The striker of a high-voltage fuse link sits in a brass cup, surrounded by quartz sand. Its holding wire leaves through the back of the cup. This part must keep sand and hot arc vapour from getting in there.

Heights are from the cup's back face, positions from its axis.

- Back face: flat to 17 mm across.
- On it lies a brass plate, 12 mm across and 0.8 mm thick.
- On the plate, 2.125 mm off the axis, stands a ceramic bush, 5.5 mm across, its top at 2.8 mm.
- Two brass ferrules, 1.9 mm across: one on the bush, one on the plate 2.125 mm to the other side. They reach 6.8 and 4.8 mm.
- A wire is soldered to the taller ferrule from 3.8 mm upwards; leave that joint clear.
- A copper ring with a 14 mm hole lies at 4 mm.
- The ferrules take the wire's pull.
- Twenty years beside a tube estimated at 105 °C.
- 20,000 links a year, one in each.

The leak paths lie under the ferrules, under the bush and round the plate, at three different heights. A moulded gasket would have to fit all of them, including fired ceramic that varies in size. Non-sag silicone paste, pressed on from a nozzle, takes their shape, bonds to brass and ceramic as it cures, and stands the heat. A liquid grade would run flat before it cures and leave the top of the bush bare.

The dab is a low cone, 16 mm across at the foot and 11 mm at the top. The foot stays on the cup's flat back and leaves a band 2 mm wide round the plate for the silicone to grip.

Its height of 3.2 mm is set from both sides. It covers the bush by 0.4 mm, which closes the joint at the foot of the taller ferrule. It stops 0.6 mm short of the soldered wire and 0.8 mm short of the copper ring. The shorter ferrule is embedded for 2.4 mm.

The seal carries none of the wire's pull, so it can be soft.

The part in build123d (millimetres):

```python
"""Wire seal. A dab of sealant on the back of the housing, over plate, bush and the feet of the ferrules."""

from math import sqrt
from build123d import *

CROSS_D = 4
HOLD_D = 0.25
PLATE_D = 12
PLATE_T = 0.8
BUSH_D = 5.5
BUSH_L = 2
DAB_D, DAB_TOP_D, DAB_H = 16, 11, 3.2
FERRULE_D = 2
FERRULE_BORE = 0.6
CRIMPED_D = sqrt(FERRULE_D**2 - FERRULE_BORE**2 + HOLD_D**2)
LEG_X = (CROSS_D + HOLD_D) / 2
ON_FLOOR = (Align.CENTER, Align.CENTER, Align.MIN)

with BuildPart() as seal:
    Cone(DAB_D / 2, DAB_TOP_D / 2, DAB_H, align=ON_FLOOR)
    Cylinder(PLATE_D / 2, PLATE_T, align=ON_FLOOR, mode=Mode.SUBTRACT)
    with Locations((LEG_X, 0, PLATE_T)):
        Cylinder(BUSH_D / 2, BUSH_L, align=ON_FLOOR, mode=Mode.SUBTRACT)
    with GridLocations(2 * LEG_X, 0, 2, 1):
        Hole(CRIMPED_D / 2)

result = seal.part
```
